Two steel hoops guard an electrical box on a vehicle's deck. Each hoop is a bent 12 mm round bar with two upright legs, and this part joins a leg to the deck.

- The deck is 3 mm steel sheet, and the leg reaches down to it.
- The box's wall is 8 mm from the leg's axis. Its floor is 12 mm above the deck, and the space below it is free.
- On the other side of the front hoop the deck ends 13 mm from the leg's axis.
- A push of 200 N at the hoop's top, 240 mm up, puts 24 N m on each leg.
- It stands outdoors and gets wet.

The vehicle has two hoops, so four pieces are wanted.

A 12 mm bar welded straight to 3 mm sheet would load a very short seam. A collar spreads the moment. Its ring of weld is 24 mm across, so 24 N m over π × 24² / 4 = 452 mm² gives 53 N per mm of seam. Around the bare bar it would be 212.

The deck's edge allows a radius of 13 mm, so 12 fits. The collar passes under the box, which limits its height: it is 12 mm and ends level with the box's floor.

The 12.2 mm bore slides over the leg. A chamfer of 1 mm at the lower outer rim gives the deck's weld a start. The one at the upper rim only breaks the edge: the leg's weld is a fillet round the mouth of the bore and needs no chamfer. The piece is turned from S235 bar, which welds readily to deck and hoop, and is painted with them.

CAD program (build123d, mm):

```python
"""Hoop foot."""

from build123d import *

THROUGH = 2000
LEDGE = 12
HOOP_D = 12
HOOP_FOOT = (24, LEDGE)


def outline(*points, plane=Plane.XY):
    """A polygon; a third number rounds that corner."""
    with BuildSketch(plane) as sketch:
        Polygon(*[p[:2] for p in points], align=None)
        for x, y, radius in (p for p in points if len(p) > 2):
            fillet(sketch.vertices().sort_by_distance((x, y, 0))[0], radius)
    return sketch.sketch


def spin(*points):
    """Turns a half section (radius, z) about Z; a third number rounds that corner."""
    revolve(outline(*points, plane=Plane.XZ), Axis.Z)


def steps(*stages, lead=0.5):
    """Half section of a shaft or bore from z = 0 up: (diameter, z where it ends), ...; both ends have a lead-in (negative in a bore)."""
    points, z = [], 0
    for diameter, end in stages:
        ramp = bool(points) and abs(diameter - 2 * points[-1][0]) < 0.2  # a tight seat rises from a sliding one over 1 mm
        points += [(diameter / 2, z + ramp), (diameter / 2, end)]
        z = end
    (first, _), (last, top) = points[0], points[-1]
    return [(first - lead, 0), (first, abs(lead)), *points[1:-1], (last, top - abs(lead)), (last - lead, top)]


def turn(outside, inside=None, lead=0.5):
    spin(*steps(*outside, lead=lead), *(steps(*inside, lead=-min(lead, 0.5))[::-1] if inside else [(0, outside[-1][1]), (0, 0)]))


def rods(diameter, starts, way, length, mode=Mode.ADD):
    with Locations(*[Plane(start, z_dir=way).location for start in starts]):
        Cylinder(diameter / 2, length, align=(Align.CENTER, Align.CENTER, Align.MIN), mode=mode)


def holes(diameter, points, way=(0, 0, 1), depth=None):
    """Holes from these points along way, or right through."""
    rods(diameter, [Vector(*point) - Vector(way) * (0 if depth else THROUGH / 2) for point in points], way, depth or THROUGH, Mode.SUBTRACT)


diameter, height = HOOP_FOOT
with BuildPart() as part:
    turn([(diameter, height)], lead=1)
    holes(HOOP_D + 0.2, [(0, 0)])

result = part.part
```
